A lead screw that moves a machine's head is held endways by one post on the base plate. Design that post; 50 are needed a year.

Datum: base plate's top z 0, the post's face toward the carriage y 0, x from the screw.

- Base plate: two 4 mm dowels, 6 proud, at x ±19, y 9.5; holes for M5 screws from below at x ±9, y 9.5.
- Screw axis at z 55.3, diameter 12.
- Two 8 x 22 x 7 bearings side by side, from y 5.25 to 19.25. Inner rings, 12.5 across, must turn free. A 36 mm square cap with M3 screws on a 26 mm square clamps the outer rings from behind.
- Thrust up to 400 N either way.
- A rubber buffer with an M4 stud meets the carriage at z 31.8.
- A cover strip rests on the post at z 85.3, with M4 screws at x ±10, y 9.5.

Both bearings have to sit in one bore for alignment, and that settles the thickness. The seat is 22 across and 13.8 deep, 0.2 less than the two rings, so that the cap bears on the rings and not on the post. Plate of 19.05 leaves a web of 5.25 in front of them; 12.7 plate could not hold the seat at all. The 18 mm hole through the web supports the outer ring and clears the inner one.

Thrust bends the post with 400 x 55.3 = 22 N m. Over a foot of 48 x 19.05 that is about 8 MPa. The two M5 screws, 9.5 from the post's edge, take about 1.2 kN each.

It is milled from 6061-T6. The holes for the dowels are 4.03, a sliding fit, so the post comes off and returns to its place. The buffer's thread goes right through; the strip's threads are blind in the top.

The part in CadQuery (millimetres):

```python
"""Rear post."""

from math import radians, tan
import cadquery as cq

PLATE_10 = 9.53
PLATE_13 = 12.7
PLATE_19 = 19.05
SEAT_LEAD = 0.5  # the chamfer at seats and shaft ends
NIP = 0.1  # a seat is so much shallower than each bearing ring that is clamped in it
DOWEL, DOWEL_L = 4, 12  # ISO 2338; half is pressed into the plate, half slides into what it locates
DOWEL_FREE = DOWEL + 0.03
PITCH = {3: 0.5, 4: 0.7, 5: 0.8, 8: 1, 10: 1.5}  # M8 is fine
FOOT_H = 14
BED = FOOT_H + PLATE_13
STRIP_SCREW_X = 10
RAIL_SEAT = 1
RAIL_Z = BED - RAIL_SEAT
BLOCK_H = 28
CARRIAGE_Z = RAIL_Z + BLOCK_H
SCREW_Z = 82
BUFFER_Z = CARRIAGE_Z + PLATE_10 / 2
POST_W = 48
REAR_POST_TOP = 112
POST_SCREW_X = 9
POST_DOWEL_X = 19
POST_BORE = 18
B608 = (8, 22, 7, 12.5)
CAP_SCREWS = 26  # the side of their square

BOTTOM = cq.Plane((0, PLATE_19 / 2, 0), (1, 0, 0), (0, 0, -1))
TOP = cq.Plane((0, PLATE_19 / 2, REAR_POST_TOP - BED), (1, 0, 0), (0, 0, 1))
REAR = cq.Plane((0, PLATE_19, SCREW_Z - BED), (-1, 0, 0), (0, 1, 0))


def dowelled(mouths):
    """Blind reamed holes that slide onto dowels."""
    r, depth = DOWEL_FREE / 2, DOWEL_L / 2 + 2
    hole = (
        cq.Workplane("XZ")
        .polyline([(0, 0), (r, 0), (r, -depth), (0, -depth - r / tan(radians(59)))])
        .close()
        .revolve(360, (0, 0), (0, 1))
        .val()
    )
    return mouths.eachpoint(lambda loc: hole.moved(loc), True)


def tapped(m, depth, mouths):
    """Blind threads; the tap drill goes three pitches deeper."""
    r = (m - PITCH[m]) / 2
    end = depth + 3 * PITCH[m]
    hole = (
        cq.Workplane("XZ")
        .polyline(
            [
                (0, 0),
                (m / 2, 0),
                (m / 2, -depth),
                (r, -depth),
                (r, -end),
                (0, -end - r / tan(radians(59))),
            ]
        )
        .close()
        .revolve(360, (0, 0), (0, 1))
        .val()
    )
    return mouths.eachpoint(lambda loc: hole.moved(loc), True)


# Carries the fixed pair of bearings
rear_post = (
    cq.Workplane("XY")
    .box(POST_W, PLATE_19, REAR_POST_TOP - BED, centered=(True, False, False))
    .copyWorkplane(cq.Workplane(REAR))
    .pushPoints([(0, 0)])
    .cboreHole(POST_BORE, B608[1], 2 * (B608[2] - NIP))
    .faces(">Y")
    .edges("%CIRCLE")
    .chamfer(SEAT_LEAD)
    .copyWorkplane(cq.Workplane(REAR))
    .pushPoints([(0, BUFFER_Z - SCREW_Z)])
    .hole(4)
)

rear_post = (
    rear_post
    .cut(tapped(5, 11, cq.Workplane(BOTTOM).rarray(2 * POST_SCREW_X, 1, 2, 1)))
    .cut(dowelled(cq.Workplane(BOTTOM).rarray(2 * POST_DOWEL_X, 1, 2, 1)))
    .cut(tapped(4, 9, cq.Workplane(TOP).rarray(2 * STRIP_SCREW_X, 1, 2, 1)))
    .cut(tapped(3, 8.5, cq.Workplane(REAR).rarray(CAP_SCREWS, CAP_SCREWS, 2, 2)))
)

result = rear_post
```
